Plastic covers round a robot's turret are held off its steel frame by posts, five of them alike. The cover is 5 mm thick; at its seam its outer face stands 70 mm from the frame plate, and from there it leans 3° toward the plate. An M6 screw goes square through the cover 30 mm from the seam, measured along the plate, and reaches 9.4 mm past its inner face; someone may lean on the cover with 300 N across one post, and 750 posts are needed a year.

The screw must pull the cover flat against the post, so the post stands square to the leaning wall and its foot takes up the 3°.

It is 16 mm round bar in S235, which welds readily. One saw cut is square and the other aslant, so no machining is needed beyond the thread. From the cover's inner face to the plate, the axis measures (70 cos 3° − 30 sin 3° − 5) / cos² 3° = 63.5 mm.

A person's 300 N bends it at the foot with 300 × 63.5 / 402 = 47 MPa. The diameter also leaves 5 mm of steel round the M6 thread, and a face for the cover to bear on. The thread is 14 mm deep, with the tap drill going 3 mm further, so the screw never bottoms.

The model, in OpenSCAD:

```openscad
// Shell post.

$fn = 96;

SHELL_T = 5;
SHELL_DRAFT = 3;
SHELL_POST_D = 16;
POST_THREAD = 14;
POST_OFF = 30;
SHELL_GAP = 70;

eps = 0.01;

function post_length(off) =
    (SHELL_GAP * cos(SHELL_DRAFT) - off * sin(SHELL_DRAFT) - SHELL_T) / pow(cos(SHELL_DRAFT), 2);

// A tapped hole down from z = 0: the thread, then three pitches of the tap drill.
module blind(d, pitch, thread) {
    translate([0, 0, -thread])
        cylinder(d = d, h = thread + eps);
    translate([0, 0, -thread - 3 * pitch])
        cylinder(d = d - pitch, h = thread + 3 * pitch + eps);
}

// Stands square to the shell's drafted wall, so far from the seam; its top is z = 0 and its foot is sawn aslant.
module shell_post(off) {
    length = post_length(off);
    difference() {
        translate([0, 0, -length - 2])
            cylinder(d = SHELL_POST_D, h = length + 2);
        translate([0, 0, -length])
            rotate([0, SHELL_DRAFT, 0])
                translate([-SHELL_POST_D, -SHELL_POST_D, -SHELL_POST_D])
                    cube([2 * SHELL_POST_D, 2 * SHELL_POST_D, SHELL_POST_D]);
        blind(6, 1, POST_THREAD);
    }
}

shell_post(POST_OFF);
```
